- The link between a massage robot's shoulder and elbow.
- Datum: x along the link from the shoulder axis, y along both axes.
- Shoulder drive: output face at x = 0, y = −71, 76 mm across, with twelve M4 threads on a 56 mm circle.
- Elbow drive: output face at x = 445, y = −63, 62 mm across, with eight M4 threads on 38 mm.
- Each output has a slip hole for a 6 mm dowel, at radius 32 (15°) and 25 (22.5°).
- A 12 mm cable socket passes through the middle of each joint.
- Flat caps close the outer ends: 94 mm across at y = −152, 80 mm at y = −133, each with four M3 screws, on 74 and 58 mm circles.
- Nothing may pass y = −63 at the shoulder or −55.5 at the elbow.
- Round each output stands the drive's fixed body: 90 mm across up to y = −68.5 at the shoulder, 74 mm up to −60.5 at the elbow. Its lip seal runs in a bore of the link, 94 and 78 mm wide.
- Load: 204 N m at the shoulder, and 15 kg beyond the elbow, hanging at y = 0.
- 200 a year.

This link needs a hub at each end, room inside for a cable, and access to screws that face inward. A hollow casting does all three. At 200 a year, sand moulds and cores suit it, in A356.

The walls are 4 mm. The slimmest part of the beam is about 58 × 80 mm, and even with the full 204 N m there the stress is only about 10 MPa. So the size serves stiffness, and the closed section resists the twist from the load that hangs to one side.

Each hub has an 8 mm floor that bolts to the drive, with a shallow pilot bore to centre it, a 16 mm cable hole and a tight seat for the dowel. In front of the floor a wider bore, 94 mm at the shoulder and 78 mm at the elbow, clears the drive's fixed body and gives its lip seal a smooth wall to run on. Behind the floor an opening, 64 mm at the shoulder and 46 mm at the elbow, lets the screws and a driver in. A 12 mm thick land round it takes the cap's threads. Only these seats and holes are machined, and the hubs' rims toward the drives: they lie right at the limits of y = −63 and −55.5, which a sand-cast face can't hold.

The model, in build123d:

```python
"""Upper arm."""

import math
from bisect import bisect
from functools import cache
from itertools import accumulate
from typing import NamedTuple
from build123d import *

UPPER_ARM, FOREARM = 445, 494
X = Vector(1, 0, 0)
Y = Vector(0, 1, 0)
PITCH = {2: 0.4, 2.5: 0.45, 3: 0.5, 4: 0.7, 5: 0.8, 6: 1, 8: 1.25, 12: 1.75, 22: 1, 25: 1.5}
CLEAR = {2: 2.2, 2.5: 2.7, 3: 3.4, 4: 4.5, 5: 5.5, 6: 6.6, 8: 9}
LEAD_IN = 0.5
PRESS = 0.02


class Pattern(NamedTuple):
    """Screws of one size, evenly on a circle."""
    circle: float
    count: int
    screw: float
    first: float = 0

    def points(self, z=0.0):
        return [polar(self.circle / 2, self.first + 360 * k / self.count, z) for k in range(self.count)]


class Size(NamedTuple):
    """One size of twin joint: a T-shaped housing with one drive in its barrel and one in its neck.
    z is a drive's axis, 0 at the seat of the reducer's flange, with the output toward +z."""
    gear: int  # frame size of the strain wave reducer
    barrel: float  # housing: outside diameter
    seat: float  # from the neck's axis to the barrel's seat
    neck: float  # from the barrel's axis to the neck's seat
    waist: float  # least diameter of the neck
    mouth: float  # diameter of the neck at its seat
    blend: float  # radius between neck and barrel
    slant: tuple  # where the cap begins behind the neck's axis: away from the neck, and at the neck
    end: float  # the cap's face behind the neck's axis
    face: float  # diameter of that face
    cap_screws: Pattern
    band: float  # width of the seam band
    flange: tuple  # reducer: diameter and thickness
    flange_screws: Pattern
    body: float
    depth: float  # of the body below the seat
    reach: float  # of the output above the seat
    output: float
    output_screws: Pattern
    hub: tuple  # the input's diameter, its pilot and its bore
    hub_screws: Pattern
    stator: float  # motor
    gap: float
    rotor: float  # the rotor's bore
    stack: float
    winding: float
    bearing: tuple  # the rotor's rear bearing: bore, outside, width
    case_screws: Pattern
    brake: tuple  # diameter, length
    brake_screws: Pattern
    encoder: float  # diameter of its rings
    tube: tuple  # centre tube: diameter, wall

    @property
    def hub_t(self):
        return 2 if self.gear == 14 else 3

    @property
    def stack_z(self):
        return -self.depth - self.hub_t - self.hub_screws.screw - 0.5

    @property
    def bearing_z(self):
        return self.stack_z - self.stack - self.winding - 1

    @property
    def case_z(self):
        return self.bearing_z - self.bearing[2] - 1

    @property
    def brake_z(self):
        return self.case_z - self.brake[1]

    @property
    def grip(self):
        """Thread that the flange's screws take in the housing."""
        return 2 * self.flange_screws.screw + 1

    @property
    def pin(self):
        """The dowel that clocks a link on the output: diameter and length."""
        return (4, 10) if self.gear == 14 else (6, 12)

    @property
    def pin_at(self):
        return polar(self.output / 2 - self.pin[0], 180 / self.output_screws.count, self.reach)

    @property
    def lead(self):
        """Diameter of a motor core (0.5 or 1.5 mm2, PTFE), and of the hole for all three in their sleeve."""
        return (1.5, 4.5) if self.gear == 14 else (2.2, 6)


LARGE = Size(25, 114, 51, 150, 96, 114, 10, (8, 70), 95, 76, Pattern(102, 3, 3, 60), 11.5,
             (111, 7), Pattern(102, 12, 4, 15), 90, 22, 20, 76, Pattern(56, 12, 4), (51, 21, 17), Pattern(45.5, 4, 2.5),
             70, 51, 40, 30, 5, (20, 32, 7), Pattern(77, 4, 4, 45), (68, 11), Pattern(58, 3, 3), 30, (15, 1))
MEDIUM = Size(20, 98, 45, 110, 86, 98, 8, (38, 80), 105, 66, Pattern(86, 3, 3, 60), 10,
              (95, 6), Pattern(84, 12, 3, 15), 74, 16, 18, 62, Pattern(38, 8, 4), (44, 21, 17), Pattern(38.5, 4, 2.5),
              60, 43, 33, 20, 4, (20, 32, 7), Pattern(66.8, 4, 3, 45), (56, 11), Pattern(48, 3, 3), 30, (15, 1))
SMALL = Size(14, 76, 52, 84, 71, 71, 6, (-2, 46), 60, 54, Pattern(65, 2, 2.5), 9,
             (68, 5), Pattern(62, 8, 3, 22.5), 54, 13, 15, 44, Pattern(24, 8, 3), (31, 15, 13), Pattern(26.8, 4, 2),
             44, 30, 22, 10, 3, (15, 24, 5), Pattern(48.8, 4, 2.5, 45), (40, 8), Pattern(35, 3, 2), 22, (12, 1))
SEAM = 0.5  # running gap beside each band
HUB_PIN_SEAT = 5.5  # each hub's dowel is pressed so deep into its floor, and slips into the reducer's output


def polar(radius, angle, z=0.0):
    return Vector(radius * math.cos(math.radians(angle)), radius * math.sin(math.radians(angle)), z)


def frame(origin, x_dir, z_dir):
    return Location(Plane(origin, x_dir, z_dir))


def eased(rings, count):
    """So many rings at even steps through the given ones, with the corners cut: a loft through uneven rings bulges."""
    mix = lambda a, b, t: [tuple(u + (v - u) * t for u, v in zip(p, q)) for p, q in zip(a, b)]
    rings = [[tuple(p) for p in ring] for ring in rings]
    for _ in range(3):
        rings = [rings[0], *[mix(a, b, t) for a, b in zip(rings, rings[1:]) for t in (0.25, 0.75)][1:-1], rings[-1]]
    run = [0, *accumulate(sum(map(math.dist, a, b)) for a, b in zip(rings, rings[1:]))]
    spots = [(min(bisect(run, s := run[-1] * k / (count - 1)), len(run) - 1) - 1, s) for k in range(count)]
    return [[Vector(p) for p in mix(rings[i], rings[i + 1], (s - run[i]) / (run[i + 1] - run[i]))] for i, s in spots]


def skin(rings, wall=0.0):
    """A smooth solid through closed rings, or the room that lies one wall inside it. The first and last ring are flat."""
    wires, last, count = [], len(rings) - 1, len(rings[0])
    for k, ring in enumerate(rings):
        points = []
        for i, p in enumerate(ring):
            along = (ring[(i + 1) % count] - p).normalized() + (p - ring[i - 1]).normalized()
            if k in (0, last):
                across = sum((a.cross(b) for a, b in zip(ring, ring[1:] + ring[:1])), Vector())
            else:
                across = (rings[k + 1][i] - p).normalized() + (p - rings[k - 1][i]).normalized()
            points.append(p - along.cross(across).normalized() * wall)
        wires.append(Wire([Edge.make_spline(points, periodic=True, parameters=list(range(count + 1)))]))
    return Solid.make_loft(wires)


def beam_ring(x, y0, y1, half, power, grow=0.0):
    """A link's section at x: y0 to y1 across, twice half high, an ellipse at power 2 and squarer above."""
    points = []
    for k in range(24):
        c, s = math.cos(math.radians(15 * k + 7.5)), math.sin(math.radians(15 * k + 7.5))
        r = (abs(c) ** power + abs(s) ** power) ** (-1 / power)
        lean = 1 - 0.06 * abs(r * s)  # draft toward both sides of the parting
        points.append(Vector(x, (y0 + y1) / 2 + ((y1 - y0) / 2 + grow) * r * c * lean, (half + grow) * r * s))
    return points


def rounded_outline(corners):
    """A face through corners (u, v) or (u, v, radius)."""
    with BuildSketch() as outline:
        with BuildLine():
            Polyline(*[c[:2] for c in corners], close=True)
        make_face()
        for c in corners:
            if len(c) > 2 and c[2] > 0:
                fillet(outline.vertices().sort_by_distance((c[0], c[1], 0))[0], c[2])
    return outline.sketch.face()


def turned(corners, axis=Axis.Z):
    """A solid of revolution: corners are (radius, z) about Z, (radius, y) about Y, (x, radius) about X."""
    plane = Plane.XZ if axis == Axis.Z else Plane.XY
    return Solid.revolve(plane * rounded_outline(corners), 360, axis)


def rod(d, z0, z1, at=Location()):
    """A cylinder on the z axis of at."""
    return at * Solid.make_cylinder(d / 2, abs(z1 - z0), Plane.XY.offset(min(z0, z1)))


def tapped(d, depth, at):
    """A blind tapped hole below at: the thread, and the tap drill three pitches deeper."""
    core, floor = (d - PITCH[d]) / 2, -depth - 3 * PITCH[d]
    return at * turned([(0, 0), (d / 2, 0), (d / 2, -depth), (core, -depth), (core, floor), (0, floor)])


def bore(d, depth, at=Location()):
    """A seat below at, with its lead-in."""
    return at * turned([(0, 0), (d / 2 + LEAD_IN, 0), (d / 2, -LEAD_IN), (d / 2, -depth), (0, -depth)])


def hub_pin_seat(g):
    """The hole in a hub's floor that holds its dowel."""
    return rod(g.pin[0] - PRESS, 0, HUB_PIN_SEAT, Pos(g.pin_at))


def between(edges, *groups):
    """The edges that lie on one shape of each group."""
    return [edge for edge in edges if all(any(shape.shell().distance_to(edge @ t) < 0.02 for shape in shapes) for t in (0.3, 0.7) for shapes in groups)]


def cut(*shapes):
    """Takes the shapes out of the piece that is being built."""
    add(list(shapes), mode=Mode.SUBTRACT)


FLIP = Rot(180, 0, 0)
CAST_WALL = 4
CORE_R = 2.5
STOCK = 2


class Hub(NamedTuple):
    """A link's end round a reducer's output, closed by a flat cap. Lengths count from the reducer's seat."""
    g: Size
    end: float  # the cap's seat
    cap: float  # the cap's diameter
    screws: Pattern
    opening: float
    o_ring: float  # its bore: it lies between the opening and the screws
    blend: float  # radius between hub and beam
    slant: float = 0


SHOULDER_HUB, ELBOW_HUB = Hub(LARGE, 101, 94, Pattern(74, 4, 3), 64, 65, 12), Hub(MEDIUM, 88, 80, Pattern(58, 4, 3), 46, 48, 12)
ROOT_HUB, WRIST_HUB = Hub(MEDIUM, 74, 86, Pattern(62, 4, 3), 46, 52, 9, 25), Hub(SMALL, 66, 64, Pattern(48, 4, 3, 45), 36, 38, 12)
HUB_CONE = 30
FLOOR_T = 8
LAND_T = 12
CABLE_HOLE = 16
BEAMS = {  # x, from y, to y, half height, fullness
    "upper": [(0, -141, -70, 48, 2.5), (45, -143, -68, 53, 2.8), (100, -141, -73, 48, 3.3), (180, -137, -77, 44, 3.6), (260, -134, -76, 41, 3.6), (340, -130, -72, 40, 3.4), (400, -127, -64, 43, 2.8), (UPPER_ARM, -123, -62, 40, 2.5)],
    "fore": [(138, -26, 40, 38, 2), (160, -14, 56, 45, 2.1), (185, 12, 76, 47, 2.3), (215, 42, 94, 41, 2.6), (255, 58, 108, 34, 3), (310, 67, 116, 30, 3.6), (380, 71, 117, 27, 3.6), (440, 71, 115, 27, 3.2), (FOREARM, 70, 112, 30, 2.8)]}
HUBS = {"upper": [(SHOULDER_HUB, frame((0, -LARGE.seat, 0), X, -Y)), (ELBOW_HUB, frame((UPPER_ARM, -MEDIUM.seat, 0), X, -Y))],
        "fore": [(ROOT_HUB, frame((MEDIUM.neck, 0, 0), Y, X)), (WRIST_HUB, frame((FOREARM, SMALL.seat, 0), X, Y))]}


def cap_seat(hub):
    """The flat cap's place on its hub."""
    return Pos(0, 0, hub.end) * Rot(0, -hub.slant, 0)


def hub_body(hub):
    r, rim = hub.g.barrel / 2, hub.g.band + SEAM
    if hub.slant:
        body = rod(2 * r, rim, 140).split(Plane(cap_seat(hub)), Keep.BOTTOM)
        return body.fillet(3, body.faces().sort_by(Axis.Z)[-1].edges())
    return turned([(0, rim), (r, rim), (r, hub.end - HUB_CONE, 60), (hub.cap / 2 + 2, hub.end, 2), (0, hub.end)])


def hub_room(hub):
    r, floor, land = hub.g.barrel / 2 - CAST_WALL, hub.g.reach + FLOOR_T + STOCK, hub.end - LAND_T
    if hub.slant:
        room = rod(2 * r, floor, 140).split(Plane(cap_seat(hub)).offset(-LAND_T), Keep.BOTTOM)
        return room.fillet(CORE_R, room.faces().filter_by(GeomType.PLANE).edges())
    taper = ((hub.g.barrel - hub.cap) / 2 - 2) * (1 - LAND_T / HUB_CONE)
    return turned([(0, floor), (r, floor, CORE_R), (r, hub.end - HUB_CONE, 60), (r - taper, land, CORE_R), (0, land)])


@cache
def beam_body(link, inset=0.0):
    return skin(eased([beam_ring(*row) for row in BEAMS[link]], 20), inset)


@cache
def link_outside(link):
    with BuildPart() as body:
        add(beam_body(link))
        for hub, at in HUBS[link]:
            add(at * hub_body(hub))
            fillet(between(body.edges(), [beam_body(link)], [at * hub_body(hub)]), hub.blend)
    return body.part


@cache
def link_room(link):
    """What the core leaves free: the beam, and each hub between its floor and the land for its cap."""
    with BuildPart() as room:
        add([beam_body(link, CAST_WALL)] + [at * hub_room(hub) for hub, at in HUBS[link]])
        for hub, at in HUBS[link]:
            g = hub.g
            cut(rod(g.barrel - 2, 0, g.reach + FLOOR_T + STOCK, at), rod(hub.cap + 12, -LAND_T, 30, at * cap_seat(hub)))
            add(rod(hub.opening - 2 * STOCK, g.reach + FLOOR_T + 6, hub.end + 40, at))
    return room.part


def hub_cuts(g):
    """The machined end of a link that sits on a reducer's output."""
    rim, step = g.band + SEAM, g.reach - 2
    return [bore(g.body + 4, step - rim, Pos(0, 0, rim) * FLIP), bore(g.output + 0.03, 2, Pos(0, 0, step) * FLIP), rod(CABLE_HOLE, 0, g.reach + FLOOR_T + 3), hub_pin_seat(g),
            *[rod(CLEAR[g.output_screws.screw], g.reach, g.reach + FLOOR_T + 3, Pos(p)) for p in g.output_screws.points()]]


link = "upper"

with BuildPart() as arm:
    add(link_outside(link))
    cut(link_room(link))
    for hub, at in HUBS[link]:
        cut(*[at * shape for shape in hub_cuts(hub.g)])
        cut(rod(hub.opening, hub.g.reach + FLOOR_T, hub.end + 16, at))
        if hub.slant:
            cut(rod(hub.cap + 2, 0, 25, at * cap_seat(hub)))
        cut(*[tapped(3, 8, at * cap_seat(hub) * Pos(p)) for p in hub.screws.points()])

result = arm.part
```
